Needed at 50,000 a year, this wheel takes up to 0.70 N m in a greased servo gearbox and turns at a quarter of the speed of its driving pinion, which has 9 teeth of module 0.4 at 20° with profile shift +0.4, 9 mm away. It is carried by another pinion's end, 11 teeth of module 0.5 with shift +0.4 turned down to 6.2 mm, and rests on that pinion's shoulder at z = 0. The tooth tips must pass a 6.7 mm shaft whose axis is 11 mm away, a gear face at z = -0.5 and a bush face at z = 2.25 mm.

The ratio asks for 36 teeth, and a shift of -0.4 keeps the centres at 9 mm. The tips are then 14.88 mm across and pass the shaft by 0.21 mm.

At 0.70 N m the tooth force is about 97.7 N. With a 2 mm face and a form factor of 3, the root sees 97.7 x 3 / (2 x 0.4) = 366 MPa. Brass bar yields near 300 MPa, so the wheel is 16MnCr5, case hardened after hobbing.

It is a plain disc, which lets the hob run straight through. The hole is broached to the shape of the carrying pinion's teeth: 0.02 mm tight on their tips to centre the wheel, with slight play on the flanks. Torque passes from tooth to tooth and does not depend on the press fit. At 2 mm thick, it stays 0.25 mm below the bush.

The part in CadQuery (millimetres):

```python
"""Third wheel."""

import math
import cadquery as cq


class Teeth:
    def __init__(self, module, count, shift, thinned=0.02, topped=0, angle=20):
        self.module = module
        self.count = count
        self.shift = shift
        self.thinned = thinned
        self.topped = topped
        self.angle = angle


SHIFT = 0.4
THIRD_WHEEL = Teeth(0.4, 36, -SHIFT, 0.03)
THIRD_PINION = Teeth(0.5, 11, SHIFT)
THIRD_FACE = 2
THIRD_STUB_D = 6.2
STUB_PRESS = 0.02
STUB_PLAY = 0.02


def polar(radius, angle):
    return radius * math.cos(angle), radius * math.sin(angle)


def tip_d(teeth):
    return teeth.module * (teeth.count + 2 + 2 * (teeth.shift - teeth.topped))


def root_d(teeth):
    return teeth.module * (teeth.count - 2.5 + 2 * teeth.shift)


def base_r(teeth):
    return teeth.module * teeth.count / 2 * math.cos(math.radians(teeth.angle))


def half_tooth(teeth, radius):
    """Half the angle that a tooth takes at this radius."""
    pressure, here = math.radians(teeth.angle), math.acos(min(base_r(teeth) / radius, 1))
    thick = math.pi / 2 + 2 * teeth.shift * math.tan(pressure) - teeth.thinned / teeth.module
    return thick / teeth.count + math.tan(pressure) - pressure - math.tan(here) + here


def toothed(teeth):
    """Outline of an involute gear with a tooth on +x."""
    root, tip, pitch = root_d(teeth) / 2, tip_d(teeth) / 2, 2 * math.pi / teeth.count
    foot, toe = max(root + 0.45 * teeth.module, base_r(teeth)), 0.25 * teeth.module / root
    waist = half_tooth(teeth, foot)
    rounded_root = [(root, waist + toe), (0.7 * root + 0.3 * foot, waist + 0.35 * toe), (foot, waist)]
    flank = [(r, half_tooth(teeth, r)) for r in (foot, 0.55 * foot + 0.45 * tip, tip)]
    land = [(tip, side * half_tooth(teeth, tip)) for side in (-1, 0, 1)]
    gap = [(root, waist + toe), (root, pitch / 2), (root, pitch - waist - toe)]
    # From one tooth's land down into the gap and up to the next tooth
    rise = [[(r, pitch - a) for r, a in arc] for arc in (rounded_root, flank)]
    arcs = [land, flank[::-1], rounded_root[::-1], gap, *rise]
    outline = cq.Workplane("XY").moveTo(*polar(*land[0]))
    for k in range(teeth.count):
        for _, middle, end in arcs:
            outline = outline.threePointArc(*[polar(r, k * pitch + a) for r, a in (middle, end)])
    return outline.close()


def socket_pilot(teeth):
    """The stock drill that clears a pinion's root."""
    return math.ceil((root_d(teeth) + 0.6 * teeth.module) * 10) / 10


def stub_socket(teeth, stub_d):
    """Corners of the broached hole in a wheel that takes its pinion's stub teeth, tight on their tips."""
    inner, outer = socket_pilot(teeth) / 2 + 0.02, (stub_d - STUB_PRESS) / 2
    radii = (inner, (inner + outer) / 2, outer)
    flank = [(r, half_tooth(teeth, r) + STUB_PLAY / r) for r in radii]
    slot = [(r, -a) for r, a in flank] + [(outer, 0)] + flank[::-1]
    return [polar(r, 2 * math.pi * k / teeth.count + a) for k in range(teeth.count) for r, a in slot]


teeth = THIRD_WHEEL
face = THIRD_FACE
pinion_teeth = THIRD_PINION
stub_d = THIRD_STUB_D

result = toothed(teeth).polyline(stub_socket(pinion_teeth, stub_d)).close().extrude(face)
```
